Safety depends on this contact: it must meet the earth bar before any phase is made, and leave it last. It belongs to a 16 A plug-in box; 10,000 a year.

Heights count down from the collar it rests on. The earth bar is 3 mm thick, and its edge stops 11.4 mm down. The phase contacts pinch their own bars 21 mm down. The box can tilt by 1.9° while the furthest phase is 88 mm away, and 3 mm of lead must remain.

The insulating pocket round the bar is 14 x 13.4 mm and 41.8 mm deep, with 6.7 mm notches in its collar on both sides along the bar's length. The earth lead has an M4 ring lug. Its screw stands 15 mm from the bar's middle, through one of these notches, over a steel nut level with the collar. The joint must not loosen with age. Each face of the bar needs at least 8 N.

Tilt costs 88 x tan 1.9° = 2.9 mm, so the pinch must lie at least 6 mm deeper than the phases'. The legs pinch about 31.5 mm down, which leaves some 7 mm of lead at the worst tilt.

Long legs are soft. In 0.8 mm strip they would press with under 5 N, so the strip is 1 mm phosphor bronze and gives about 8.5 N when the bar opens each leg by 1.3 mm. It is stamped and bent in a progressive die, with inner radii of 2 mm, and silver-plated. The fork is 12 mm wide, with tips flared 20° to guide the bar in.

The terminal passes the notch as a 6.3 mm neck and widens to a 9 mm eye with a 4.3 mm hole, 15 mm from the middle. The screw clamps lug and eye straight onto the nut, metal on metal, so no plastic can creep and slacken the joint. A short tail rests in the opposite notch.

The model, in build123d:

```python
"""Earth contact."""

from math import asin, cos, radians, sin
from build123d import *

EARTH_LEAD = 10
EARTH_T = 1
FORK_W, FORK_SPAN, FORK_GAP, FORK_LEG, FORK_TIP, FORK_FLARE = 12, 11, 0.2, 22.5, 9, 20
BEND_RATIO = 2  # inner radius to thickness
TAB_W = 6.3
TAIL_L = 3
EYE_AT, EYE_W, EYE_D = 15, 9, 4.3
CUT = Mode.SUBTRACT


def fork_line(lead, t):
    """Middle line of a fork, from one flared tip over the bridge to the other."""
    leg, half, waist = FORK_LEG + lead, (FORK_SPAN + t) / 2, (FORK_GAP + t) / 2
    low = t / 2 - leg * cos(asin((half - waist) / leg))
    right = [(half, t / 2), (waist, low), (waist + FORK_TIP * sin(radians(FORK_FLARE)), low - FORK_TIP * cos(radians(FORK_FLARE)))]
    return [(-x, z) for x, z in right[::-1]] + right


EARTH_TAB = [(TAB_W / 2, EYE_AT - 5.5), (EYE_W / 2, EYE_AT - 4), (EYE_W / 2, EYE_AT + 2.5), (EYE_W / 2 - 2, EYE_AT + EYE_W / 2)]
EARTH_HOLE = (EYE_AT, EYE_D)


def contact(lead, t, tab, hole_at, hole_d):
    with BuildPart() as part:
        with BuildSketch(Plane.XZ):
            with BuildLine():
                FilletPolyline(fork_line(lead, t), radius=(BEND_RATIO + 0.5) * t)
            trace(line_width=t)
        extrude(amount=FORK_W / 2, both=True)
        with BuildSketch():
            right = [(TAB_W / 2, -FORK_W / 2 - TAIL_L), *tab]
            Polygon(*right, *[(-x, y) for x, y in right[::-1]], align=None)
            with Locations((0, hole_at)):
                Circle(hole_d / 2, mode=CUT)
        extrude(amount=t)
    return part.part


result = contact(EARTH_LEAD, EARTH_T, EARTH_TAB, *EARTH_HOLE)
```
